In a drum's snare switch, this part carries the snare strap's adjuster up and down when a lever is thrown. Heights run from the lever's pivot with the switch shut; sideways sizes run from the guide centreline.

- It runs on a flat face over two fixed 5 mm pins, at -12 and +20 mm.
- It rises 1.6 mm as the lever passes centre, then drops 9.1 mm below its shut position, where it must stop against the pins.
- The link's pin has a 3 mm tail, at +36.4 mm and 20.6 mm to the side.
- The lever's crank stops against its edge, 9 mm to the side.
- An M4 adjusting screw runs parallel to the travel, 13.9 mm out from the running face, and bears at +60 mm. It pulls down with up to 95 N.
- Outdoor use; 3,000 a year.

The pull comes in 13.9 mm above the running face, so the part is a flat strip with its top end bent up as a tab. It is 2 mm DC01 steel, cut, bent once and chromed. At the foot of the tab the screw's 95 N has a lever of 11.9 mm: 1.13 Nm on a section 18 x 2 mm, or 94 MPa, which mild steel takes.

The strip is 18 mm wide, so its edge is the lever's stop. An ear reaches out to the link's pin. Because the link pushes 20.6 mm off centre, it tries to twist the strip with 1.96 Nm; the two pins, 32 mm apart, answer with 61 N each.

The slots are 5.3 mm wide for the 5 mm pins. They leave 2.2 mm for the 1.6 mm rise, and their other ends stop the slide at 9.1 mm down. The tab has a 4.5 mm hole for the screw.

CAD program (CadQuery, mm):

```python
"""Slide, as it stands when shut. x runs up from the lever's pivot, y from the guide centreline toward the lever,
z out from the drum's surface; the running face is at z = 8.6."""

from math import cos, radians, sin, sqrt
import cadquery as cq

SHEET, SHEET_BEND = 2, 2
CLAMP_FACE = 12.6  # from the drum's surface to the face on which the strap is clamped
STRAINER_WIDE = 18
CRANK, LINK, PAST_CENTRE, THROW, EYE_R, HUB_R = 12, 26, 25, 96, 5.5, 6.5
GUIDES = (-12, 20)
SLIDE_FOOT = -22
SLIDE_TAB = 60.2
KNOB_OUT = 22.5
TAB_OUT = 31
SLOT_SPARE = 2.2
RIVET_SHOULDER = 5
RIVET_TAIL = 3
RIVET_PLAY = 0.3
SLIDE_BACK = CLAMP_FACE - 2 * SHEET
PIVOT = STRAINER_WIDE / 2 + HUB_R + CRANK * sin(radians(PAST_CENTRE))  # shut, the lever's crank meets the slide
RIVET_HOLE = RIVET_TAIL + 0.2
PIN_SHUT, PIN_OPEN = (CRANK * cos(radians(a)) + sqrt(LINK**2 - (CRANK * sin(radians(a))) ** 2) for a in (-PAST_CENTRE, THROW - PAST_CENTRE))
TRAVEL = PIN_SHUT - PIN_OPEN
CLEAR = {4: 4.5, 5: 5.5, 6: 6.6}


def strip(foot, tab, back, wide):
    bend = SHEET_BEND + SHEET
    return (
        cq.Workplane("XZ")
        .moveTo(foot, back)
        .lineTo(tab - bend, back)
        .tangentArcPoint((tab, back + bend), relative=False)
        .lineTo(tab, TAB_OUT)
        .lineTo(tab - SHEET, TAB_OUT)
        .lineTo(tab - SHEET, back + bend)
        .tangentArcPoint((tab - bend, back + SHEET), relative=False)
        .lineTo(foot, back + SHEET)
        .close()
        .extrude(wide / 2, both=True)
    )


def eared(low, high, ear):
    """A strip with an ear toward the lever."""
    half, tip = STRAINER_WIDE / 2, PIVOT + EYE_R + 0.5
    a, b = ear + EYE_R + 0.5, ear - EYE_R - 0.5
    return (
        cq.Workplane("XY")
        .polyline([(low, -half), (high, -half), (high, half), (a, half), (a, tip), (b, tip), (b, half), (low, half)])
        .close()
        .extrude(TAB_OUT)
        .edges("|Z and <X")
        .fillet(3)
        .edges("|Z and >Y")
        .fillet(EYE_R)
        .edges("|Z")
        .edges(cq.selectors.BoxSelector((b - 1, half - 1, 0), (a + 1, half + 1, TAB_OUT)))
        .fillet(2)
    )


def guided(sheet, plan, hole, below, above):
    """A strip that runs on the guide rivets, with a tab for the knurled screw."""
    wide = RIVET_SHOULDER + RIVET_PLAY
    slots = (
        cq.Workplane("XY")
        .pushPoints([(x + (above - below) / 2, 0) for x in GUIDES])
        .slot2D(above + below + wide, wide)
        .extrude(TAB_OUT)
    )
    screw = cq.Workplane("YZ").center(0, KNOB_OUT).circle(hole / 2).extrude(SLIDE_TAB + 1)
    return plan.intersect(sheet).cut(slots).edges("|X and >Z").fillet(4).cut(screw)


pin = cq.Workplane("XY").center(PIN_SHUT, PIVOT).circle(RIVET_HOLE / 2).extrude(TAB_OUT)
plan = eared(SLIDE_FOOT, SLIDE_TAB + 1, PIN_SHUT).cut(pin)
sheet = strip(SLIDE_FOOT, SLIDE_TAB, SLIDE_BACK, 4 * PIVOT)

result = guided(sheet, plan, CLEAR[4], SLOT_SPARE, TRAVEL - RIVET_PLAY / 2)
```
